Job: the bracket that holds a bumper to the end of a patrol robot. Two a robot, 240 a year.

Datum is the robot's centre at ground level; y counts outward.
- Robot side: a flat steel nose that leans outward by 14.6° toward the top. At z = 187 its face is at y = 378. Three M8 bolts sit there at x = −50, 0 and 50.
- Bumper side: two arms of 30 × 20 tube come up from the bumper and end level at z = 212, centred on x = ±94, y = 413.
- Worst load: a knock on the bumper's end, at z = 125. It pushes the near arm inward with 1,005 N and pulls the other outward with 505 N.
- Room: below z = 250 and inside y = 460.

People brush past it, and it lives in rain and grit.

The bracket must turn a sloping bolted face into a level one above the arms. One bend does that. A flange lies on the nose and a shelf runs out to y = 440, with its underside at z = 212, where the arms are welded.

Thickness follows from the knock. The near arm brings 1,005 × 91 = 91 N m to the bend. The arm's middle is 21 mm from the plate's end and 21 mm from the bend, so at 45° its load spreads over only 21 + 15 + 21 = 57 mm of the bend. There 8 mm plate has 57 × 8² / 6 = 608 mm³ and sees 150 MPa. S235 yields at 235. 5 mm plate has only 250 mm³ there: it would see 362 MPa and stay bent after the worst knock, and 6 mm would still see 256. The bolts are M8 × 25: past the plate and the 2.5 mm nose, 14.5 mm is left for a lock nut.

The plate is laser-cut with its three 9 mm holes and folded across its rolling direction with an 8 mm inner radius. The width leaves 6 mm beside each arm for the weld. The shelf's outer corners are rounded to 18 mm because legs pass them, and tumbling takes off the sharp edges. Once the arms are welded on, paint keeps the rain off the steel.

The part in FreeCAD (millimetres):

```python
"""Step. The bumper's bracket: a flange on the nose and a rounded shelf. Outward is -y here."""

import FreeCAD as App
import Part
from FreeCAD import Vector

TUB_T = 2.5
FLOOR_Z = 116
TOE_Z = 314
NOSE = [(-410, TOE_Z - TUB_T), (-368, 150), (-275, FLOOR_Z)]
STEP_Z, STEP_Y, STEP_X, STEP_T, STEP_BOLT_Z, STEP_BOLT_X = 220, 440, 115, 8, 187, (-50, 0, 50)
BEND_R = 8
CLEAR = {1.6: 1.8, 3: 3.4, 4: 4.5, 5: 5.5, 6: 6.6, 8: 9, 10: 11}


def between(a, b, z):
    """Where the line from a to b reaches the height z."""
    return a[0] + (b[0] - a[0]) * (z - a[1]) / (b[1] - a[1])


def slope(z, x=0):
    """The point on the nose at the height z."""
    return Vector(x, between(*NOSE[:2], z), z)


NOSE_OUT = Vector(0, NOSE[1][1] - NOSE[0][1], NOSE[0][0] - NOSE[1][0]).normalize()
DOWN = Vector(0, 0, -1)

# The section of the bent strip, with sharp bends
foot, bend, tip = slope(STEP_BOLT_Z - 16), slope(STEP_Z), Vector(0, -STEP_Y, STEP_Z)
inner_bend = bend + (NOSE_OUT + DOWN) * (STEP_T / (1 + NOSE_OUT.dot(DOWN)))
section = Part.makePolygon([foot, bend, tip, tip + DOWN * STEP_T, inner_bend, foot + NOSE_OUT * STEP_T, foot])
section.translate(Vector(-STEP_X, 0, 0))
step = Part.Face(section).extrude(Vector(2 * STEP_X, 0, 0))

# The bend, outside and inside
for corner, radius in ((bend, BEND_R + STEP_T), (inner_bend, BEND_R)):
    edges = [e for e in step.Edges if e.CenterOfMass.distanceToPoint(corner) < 1e-3]
    step = step.makeFillet(radius, edges)

# The shelf's outer corners
corners = [
    e for e in step.Edges
    if abs(e.CenterOfMass.y + STEP_Y) < 1e-3 and abs(abs(e.CenterOfMass.x) - STEP_X) < 1e-3
]
step = step.makeFillet(18, corners)

# Bolt holes, square to the nose
bolts = [
    Part.makeCylinder(CLEAR[8] / 2, STEP_T + 2, slope(STEP_BOLT_Z, x) - NOSE_OUT, NOSE_OUT)
    for x in STEP_BOLT_X
]
step = step.cut(bolts)

result = step
Part.show(result)
```
